- Hangs a 6.6 kg battery, sealed to IP67, 192 wide, 314 long and 76 mm high, under the floor plate of an outdoor rover.
- Datum: the floor's underside and the pack's centre; x across, y along.
- Floor: M4 threads at x = ±109, y = ±47 and ±140.
- Foam pads above the pack need 4 mm of height when squeezed. Those between its ends and the end plates need 6 mm of length each.
- Separate end plates close both ends, each with four M4 screws at x = ±89, 20 and 46 mm below the floor.
- The case goes up from below past four suspension pivots at y = ±78. Their 30 mm washers reach in to x = ±114, their screw heads to ±106.
- Air filters begin at y = ±174. Nothing may hang more than 100 mm below the floor.
- Bumps of 3 g, stones, mud. 20 a year.

At 3 g the pack, with 2.5 kg of case and end plates, pulls with 9.1 x 29.4 = 268 N. The squeezed foam above it, 98 cm2 at about 0.05 MPa, adds 490 N. That is still only 95 N on each of eight screws. Strength is easy, so 2 mm S235 is chosen for stones and for simple folding.

One sheet makes floor, sides and flanges. It is 200 mm wide outside, which leaves 2 mm beside the pack and 6 mm to the pivot screws. Its depth is 2 + 76 + 4 = 82 mm, so the foam is squeezed as the case is screwed up.

The flanges turn outward to x = ±117 and would catch the pivot washers on the way up. They are cut away for 60 mm at each pivot. The cuts also leave four openings, 60 mm long and 6 mm high, between the sides and the rover's floor. Mud and water get in there, and a plain bottom between closed ends would hold them round the pack. So each end of the bottom has two notches at x = ±80, 10 mm wide and 6 mm deep. They open just beyond the pack's end, and the end plates leave them free below.

At the ends, tabs 42 mm high fold inward from the sides, with reliefs at the bends. They carry clinch nuts for the end plates, since no spanner reaches behind them once the pack is in. The case is laser cut, folded and powder coated.

CAD program (CadQuery, mm):

```python
"""Battery case. z = 0 is its own underside, 82 below the floor's; BATTERY_Z and CHASSIS_Z are the heights of the two above the ground."""

import math

import cadquery as cq

CLEAR = {2: 2.4, 3: 3.4, 4: 4.5, 5: 5.5, 6: 6.6, 8: 9}
CLINCH_HOLE = {3: 4.2, 4: 5.4, 5: 6.4, 6: 8.7}
CHASSIS_Z = 213
BATTERY_Z, BATTERY_W, BATTERY_L, CASE_T = 131, 200, 326, 2
BATTERY_BOLTS = [(x, y) for x in (-109, 109) for y in (-140, -47, 47, 140)]
END_PLATE_BOLTS = [(x, z) for x in (-89, 89) for z in (36, 62)]
FLANGE_GAP_Y, FLANGE_GAP_L = 90, 60  # the case's flanges pass the arms' pivots here
DRAIN_X, DRAIN_W, DRAIN_L = 80, 10, 6  # notches in the bottom's ends, as long as the gap between pack and end plate


def flange(edge, outward, up, length, t, leg):
    """A right-angle bend of inside radius t, with a straight leg. edge: where it starts, on the sheet's face that lies outside the bend."""
    plane = cq.Plane(origin=edge, xDir=outward, normal=cq.Vector(outward).cross(cq.Vector(up)))
    c = math.sqrt(0.5)
    return (
        cq.Workplane(plane)
        .moveTo(0, 0)
        .threePointArc((2 * t * c, 2 * t * (1 - c)), (2 * t, 2 * t))
        .lineTo(2 * t, leg)
        .lineTo(t, leg)
        .lineTo(t, 2 * t)
        .threePointArc((t * c, 2 * t - t * c), (0, t))
        .close()
        .extrude(length / 2, both=True)
    )


t, height = CASE_T, CHASSIS_Z - BATTERY_Z
tab_z, tab_h = 50, 42

case = cq.Workplane("XY").box(BATTERY_W - 4 * t, BATTERY_L, t, centered=(True, True, False))
for side in (-1, 1):
    case = case.union(
        flange((side * (BATTERY_W / 2 - 2 * t), 0, 0), (side, 0, 0), (0, 0, 1), BATTERY_L, t, height - 2 * t)
    ).union(
        flange((side * (BATTERY_W / 2 - t), 0, height - 2 * t), (0, 0, 1), (side, 0, 0), BATTERY_L, t, 19)
    )
    for end in (-1, 1):  # tabs for the end plates, with bend reliefs
        corner = cq.Workplane("XY", origin=(side * BATTERY_W / 2, end * BATTERY_L / 2, tab_z))
        reliefs = [(0, 0, tab_h / 2 + t / 2), (0, 0, -tab_h / 2 - t / 2)]
        case = (
            case.cut(corner.box(3 * t, 4 * t, tab_h))
            .cut(corner.pushPoints(reliefs).box(3 * t, 6 * t, t))
            .union(
                flange(
                    (side * BATTERY_W / 2, end * (BATTERY_L / 2 - 2 * t), tab_z),
                    (0, end, 0), (-side, 0, 0), tab_h, t, 18,
                )
            )
        )

top = cq.Workplane("XY", origin=(0, 0, height))
case = case.cut(
    top.pushPoints([(0, end * FLANGE_GAP_Y) for end in (-1, 1)])
    .rect(2 * BATTERY_W, FLANGE_GAP_L)
    .extrude(-3 * t)
)
case = case.cut(  # drains
    cq.Workplane("XY").rarray(2 * DRAIN_X, BATTERY_L, 2, 2).rect(DRAIN_W, 2 * DRAIN_L).extrude(t)
)
case = case.cut(top.pushPoints(BATTERY_BOLTS).circle(CLEAR[4] / 2).extrude(-t))
case = case.cut(
    cq.Workplane("XZ").pushPoints(END_PLATE_BOLTS).circle(CLINCH_HOLE[4] / 2).extrude(BATTERY_L, both=True)
)

result = case
```
